Inside a hobby servo, the angle sensor has to follow the output gear without play. Design the small piece that joins them; we need 100,000 a year.

The sensor's shaft comes up on the gear's axis. It is 2 mm in diameter, with a flat 0.5 mm from the axis over its last 1.9 mm. It is pushed in blind from below, after the gear is in place, and must come out again for service. The steel gear will get a blind pocket to your outline, 1.9 mm deep, open downward. The pocket's upper 0.9 mm lies in a hub that is 7 mm across outside, so it must leave a wall there. A fixed post, 6 mm across with a 3.2 mm hole, ends 0.2 mm below the pocket's mouth. The sensor may be joined at one angle only. Torque is just the sensor's friction, and there is some grease.

The torque is tiny, so what matters is a fit without play that can still be pushed together by hand. Nylon gives a little, and PA6 moulds this shape in a simple tool with a flatted core pin.

The outline is an oblong, 3.73 x 4.73 mm, set 0.5 mm off the axis. It also enters its pocket turned half round, but its hole then stands 1 mm off the axis and the shaft cannot enter, so the sensor still joins at one angle only. As the shaft is pushed in blind, that mistake must be ruled out earlier: press the key in on a flatted 1.9 mm pin held on the gear's axis, with the hole's chamfered mouth toward the pin. The key is made for a pocket 0.03 mm smaller, which holds it during assembly. That pocket reaches 2.85 mm from the axis and leaves 0.65 mm of wall in the hub. The height of 1.8 mm stays inside the 1.9 mm pocket. Since the outline is wider than the post's 3.2 mm hole, the post below keeps the key from falling out.

The steel pocket squeezes the key by 0.03 mm and closes its hole by about as much. A hole moulded 1.99 mm across, 0.01 mm under the shaft, would then meet it with some 0.04 mm of interference and need about four times the force. So the D-shaped hole is moulded 2.02 mm across, with its flat 0.515 mm from the axis; in the gear it closes to about 1.99 mm, which takes out the play at finger force. A 0.3 mm chamfer round its lower mouth guides the shaft in, and a 0.2 mm chamfer on the upper edge guides the key into the gear.

The model, in CadQuery:

```python
"""Drive key."""

import math

import cadquery as cq

LEAD_IN = 0.3
CHAMFER = 0.2
PLASTIC_PRESS = 0.03  # interference of the key in the gear's pocket, which closes the hole by about as much
KEY_W = 3.7
KEY_OFFSET = 1
KEY_H = 1.8
KEY_GRIP = 0.01  # the hole is this much under the sensor's shaft once the key is pressed into the gear
POT_SHAFT_D = 2
POT_FLAT = 0.5


def d_shaft(d, flat):
    """Section of the potentiometer's flatted shaft, with the flat this far from the axis."""
    x = math.sqrt((d / 2) ** 2 - flat**2)
    return cq.Workplane("XY").moveTo(-x, flat).threePointArc((0, -d / 2), (x, flat)).close()


def key_outline(width):
    return cq.Workplane("XY").center(0, KEY_OFFSET / 2).slot2D(KEY_OFFSET + width, width, 90)


key = key_outline(KEY_W + PLASTIC_PRESS).extrude(KEY_H).faces(">Z").edges().chamfer(CHAMFER)
# Moulded larger by what the gear's pocket closes
key = key.cut(d_shaft(POT_SHAFT_D - KEY_GRIP + PLASTIC_PRESS, POT_FLAT + PLASTIC_PRESS / 2).extrude(KEY_H))
key = key.newObject(key.faces("<Z").val().innerWires()[0].Edges()).chamfer(LEAD_IN)

result = key
```
